The left hand of a hand-moved robot is a game controller. This part hangs it from the wrist's pitch hub, on the side toward the body.

Datum: the wrist's centre; x outward, y back, z up; mm. The pitch axis is x.

- Hub: 30 flange, outer face at x = -25.8, four M2.5 threads on a 25 circle, a 2 dowel 12.5 above the axis.
- The wrist block ends at x = -21.3.
- Controller: y = 11.5 to 25.5, z = -30.5 to -132.5, edge at x = -21.7. At full pitch its face just passes the forearm.
- Its steel rail: 10 wide, z = -34.5 to -126.5, back at x = -24.6, three M2 x 4 screws at y = 18.5, z = -44.5, -76.5 and -108.5.
- Pitch ends at ±73° when a 3 x 12 steel pin at (y, z) = (-13.4, 13.4) meets seats at x = -12 to -19.8.
- 3 N m by hand, or 37 N at z = -82.
- Low weight; 30 a year.

The hand's 37 N bend the bracket most where the rail's groove begins: 37 × 47 = 1.7 N m on a section 14 mm wide. With I = 70 mm⁴ that is about 80 MPa. Nylon would break, while aluminium 6061-T6 bears three times as much. I mill it from flat bar and anodise it black.

It is 5 mm thick. The rail sinks 2.6 mm into it, which puts the controller's edge where it belongs and leaves 2.4 mm for the M2 threads. Three slots behind the rail, clear of those threads, save weight.

At the hub a disc, 6.5 mm thick, takes the flange in a 3.8 mm recess. The flange centres it, the dowel sets its angle, and 2.7 mm are left for the countersunk screws to clamp.

From there the bar is cranked back, and below z = -43 its front edge is flush with the controller's face. A nose on the disc holds the stop pin, bonded into a 3.05 mm hole.

CAD program (build123d, mm):

```python
"""Grip bracket left."""

import math
from collections import namedtuple
from functools import cache
from build123d import *

BOND = 0.05  # on the diameter of a machined seat for a bonded sleeve or dowel, or of a pilot
LEAD = 0.5  # lead-in chamfers
FLAT_HEAD = {2: (4.48, 1.3), 2.5: (5.6, 1.5), 3: (6.72, 2), 4: (8.96, 2.5), 5: (11.2, 3)}  # ISO 10642: head, key
CLEARANCE = {2: 2.4, 2.5: 2.9, 3: 3.4, 4: 4.5, 5: 5.5}
COUNTERBORE = {2: 4.3, 2.5: 5.2, 3: 6.5}
DOWEL_LENGTH = 6
DOWEL_PROUD = 2.5
DOWEL_SLIP = 2.1
STOP_PIN = (3, 12)
Bearing = namedtuple("Bearing", "name bore outside width inner_ring grams flange", defaults=[None, None])
B6704 = Bearing("6704", 20, 27, 4, 22.4, 5.9)
F6704 = B6704._replace(name="F6704", grams=6.3, flange=(28.5, 0.8))
Servo = namedtuple("Servo", "wide head tail deep corner holes case_m screw rib horn_d horn_h horn_pcd horn_m pilot plug socket")
SMALL = Servo(20, 9.5, 24.5, 23, 2, (8, -22.5, 7.5), 2, "sunk", None, 16, 3, 12, 2, (5, 1.5), "Bus plug", (6.5, -9, 0))
Hub = namedtuple("Hub", "servo inner outer foot floor bore seat step flange_d flange_t pcd m spigot window roof")
SMALL_HUB = Hub(SMALL, B6704, F6704, 1, 3, 16.5, 11.5, 2.5, 30, 4, 25, 2.5, 2, (14, 6), 0.8)
WRIST_HUB = SMALL_HUB._replace(outer=B6704, foot=-2.7, seat=3.3, step=0.5, spigot=0, window=None)  # a wrist's 3 N m puts 500 N on each of its two bearings
CARRIER_SPLIT = 12
BRACKET_X, BRACKET_T, BRACKET_HUB_T, BRACKET_R = -22, 5, 6.5, 16.8
BRACKET_SLOTS, BRACKET_SLOT, BRACKET_DISH = [(-61, 21), (-93, 21), (-121.5, 14)], 7, (19, 1.4)  # behind the rail: middle and length; their width; inside the hub: diameter, depth
CRANK = (-38, -32)  # heights at which the bracket's front and back edge turn toward the hub
PITCH_STOP = (19, 135, 3.2)
PAD = (34.5, 14, 102)
PAD_AT = (-21.7, 11.5, -30.5)
RAIL = (4, 10, 92)
RAIL_TOP = -4
RAIL_FLOOR = 2
RAIL_SUNK = 2.6
CUT = Mode.SUBTRACT
HERE, SIDE, FRONT = Location(), Location(Plane.YZ), Location(Plane.XZ)
X, Y, Z = Vector(1, 0, 0), Vector(0, 1, 0), Vector(0, 0, 1)
FAR = 200


def frame(origin, z, y=None):
    """A place with its z axis, and its y axis if that matters."""
    z = Vector(z).normalized()
    y = Vector(y) if y is not None else Z if abs(z.Z) < 0.9 else Y
    return Location(Plane(origin, x_dir=y.cross(z), z_dir=z))


def polar(r, angle):
    return r * math.cos(math.radians(angle)), r * math.sin(math.radians(angle))


def circle_of(pcd, angles=(45, 135, 225, 315)):
    return [polar(pcd / 2, a) for a in angles]


def outline(corners):
    """A face from corners (u, v) or (u, v, radius)."""
    with BuildSketch() as sketch:
        Polygon(*[c[:2] for c in corners], align=None)
        for u, v, r in (c for c in corners if len(c) > 2 and c[2] > 0):
            fillet(sketch.vertices().sort_by_distance((u, v, 0))[0], r)
    return sketch.face()


def rectangle(u0, u1, v0, v1, r=0):
    return outline([(u0, v0, r), (u1, v0, r), (u1, v1, r), (u0, v1, r)])


def prism(face, start, end, at=HERE):
    return Solid.extrude(face.moved(Pos(0, 0, start)), (0, 0, end - start)).moved(at)


def rod(d, start, end, at=HERE):
    return Solid.make_cylinder(d / 2, abs(end - start), Plane((0, 0, min(start, end)))).moved(at)


def turned(corners, at=HERE):
    """Corners (radius, z) or (radius, z, fillet), revolved about z."""
    return Solid.revolve(outline(corners).moved(FRONT), 360, Axis.Z).moved(at)


def bore(d, floor, mouth, at=HERE, lead=LEAD):
    """A round pocket with a lead-in at its mouth."""
    way = math.copysign(1, mouth - floor)
    return turned([(0, floor), (d / 2, floor), (d / 2, mouth - way * lead), (d / 2 + lead, mouth), (0, mouth)], at)


def peg(d, root, tip, at=HERE, lead=LEAD):
    """A round spigot with a lead-in at its tip."""
    way = math.copysign(1, tip - root)
    return turned([(0, root), (d / 2, root), (d / 2, tip - way * lead), (d / 2 - lead, tip), (0, tip)], at)


Bolts = namedtuple("Bolts", "head m length grip seats insert")


def bolts(head, m, length, grip, at, spots=((0, 0),), insert=False):
    """Screws whose heads bear on z = 0 of a place and clamp the thickness grip; +z is the driver's side."""
    return Bolts(head, m, length, grip, [at * Pos(*spot) for spot in spots], insert)


def passages(screws, reach=0):
    """Clearance holes, with countersinks, or with counterbores that run out to reach."""
    r, low = CLEARANCE[screws.m] / 2, -screws.grip - 0.2
    if screws.head in ("flat", "sunk"):
        top = FLAT_HEAD[screws.m][0] / 2
        head = [(r, r - top), (top, 0), (top, reach + 0.2), (0, reach + 0.2)]
    else:
        top = COUNTERBORE[screws.m] / 2
        head = [(r, 0), (top, 0), (top, reach), (0, reach)] if reach else [(r, 0.2), (0, 0.2)]
    hole = turned([(0, low), (r, low), *head])
    return [hole.moved(seat) for seat in screws.seats]


def tapped(screws, depth):
    return [rod(screws.m, -screws.grip, -screws.grip - depth, seat) for seat in screws.seats]


def servo_at(origin, horn, tail):
    return frame(origin, horn, -Vector(tail))


def hub_height(hub):
    """From the horn to the face of the flange."""
    return hub.seat + hub.outer.width + hub.step + hub.flange_t


def hub_reach(hub):
    """From the servo's face to the face of the flange."""
    return hub.servo.horn_h + hub_height(hub)


def flange_bolts(hub, at, grip, length, head="cap"):
    return bolts(head, hub.m, length, grip, at * Pos(0, 0, hub_reach(hub) + grip), circle_of(hub.pcd))


WRIST_PITCH = servo_at((CARRIER_SPLIT - SMALL.deep, 0, 0), -X, Z)
BRACKET_BOLTS = flange_bolts(WRIST_HUB, WRIST_PITCH, 2.7, 6, "flat")
RAIL_SPOTS = [(PAD[1] / 2, z) for z in (-14, -46, -78)]
RAIL_X, RAIL_GRIP = BRACKET_X - RAIL_SUNK - PAD_AT[0], RAIL_FLOOR - 0.2
RAIL_BOLTS = bolts("flat", 2, 4, RAIL_GRIP, Pos(PAD_AT) * SIDE * Pos(0, 0, RAIL_X + RAIL_GRIP), RAIL_SPOTS)


def dowel_at(hub, at):
    return at * Pos(0, -hub.pcd / 2, hub_reach(hub) + DOWEL_PROUD - DOWEL_LENGTH)


WRIST_STOP_PIN = frame((BRACKET_X - BRACKET_T, *polar(*PITCH_STOP[:2])), X)


def bracket_outline():
    """Across x: cranked back, so that the controller passes the forearm; a nose carries the pitch's stop pin."""
    front, back, tip = PAD_AT[1], PAD_AT[1] + PAD[1], PAD_AT[2] - PAD[2] + 1.5
    r, angle, nose = PITCH_STOP
    with BuildSketch() as sketch:
        Circle(BRACKET_R)
        add(outline([(-11, -9), (front, CRANK[0], 15), (front, tip, 5), (back, tip, 5), (back, CRANK[1], 12), (0, -8)]))
        add(outline([(0, -nose - 6), (r + nose, -nose + 0.6, nose - 1), (r + nose, nose - 0.6, nose - 1), (0, nose + 6)]).moved(Rot(0, 0, angle)))
        fillet(sketch.vertices().filter_by(lambda v: abs(math.hypot(v.X, v.Y) - BRACKET_R) < 0.01 and abs(v.Y) > 0.01), 5.5)
    return sketch.face()


def rail_groove(inset=0):
    """Open at the tip."""
    half, middle, top = (RAIL[1] + 0.1) / 2 - inset, PAD_AT[1] + PAD[1] / 2, PAD_AT[2] + RAIL_TOP + 3.5 - inset
    return rectangle(middle - half, middle + half, PAD_AT[2] - PAD[2] - 6 + inset, top, max(3.5 - inset, 0))


BRACKET_RECESS = WRIST_HUB.flange_d + BOND, BRACKET_X - WRIST_PITCH.position.X + hub_reach(WRIST_HUB)


@cache
def make_grip_bracket_left():
    with BuildPart() as part:
        extrude(bracket_outline().moved(SIDE * Pos(0, 0, BRACKET_X)), BRACKET_T, dir=-X)
        add(peg(2 * BRACKET_R, BRACKET_X, BRACKET_X - BRACKET_HUB_T, SIDE, 1))
        add([bore(BRACKET_RECESS[0], BRACKET_X - BRACKET_RECESS[1], BRACKET_X, SIDE, 0.3), rod(DOWEL_SLIP, 0, 10, dowel_at(WRIST_HUB, WRIST_PITCH))], mode=CUT)
        add([prism(rail_groove(), BRACKET_X - RAIL_SUNK, 0, SIDE), rod(STOP_PIN[0] + BOND, -5, 10, WRIST_STOP_PIN)], mode=CUT)
        add([*passages(BRACKET_BOLTS), *tapped(RAIL_BOLTS, BRACKET_T), rod(BRACKET_DISH[0], 0, BRACKET_X - BRACKET_RECESS[1] - BRACKET_DISH[1], SIDE)], mode=CUT)
        with BuildSketch(Plane.YZ):
            for z, length in BRACKET_SLOTS:
                with Locations((PAD_AT[1] + PAD[1] / 2, z)):
                    SlotOverall(length, BRACKET_SLOT, rotation=90)
        extrude(amount=-FAR, mode=CUT)
    return part.part


result = make_grip_bracket_left()
```
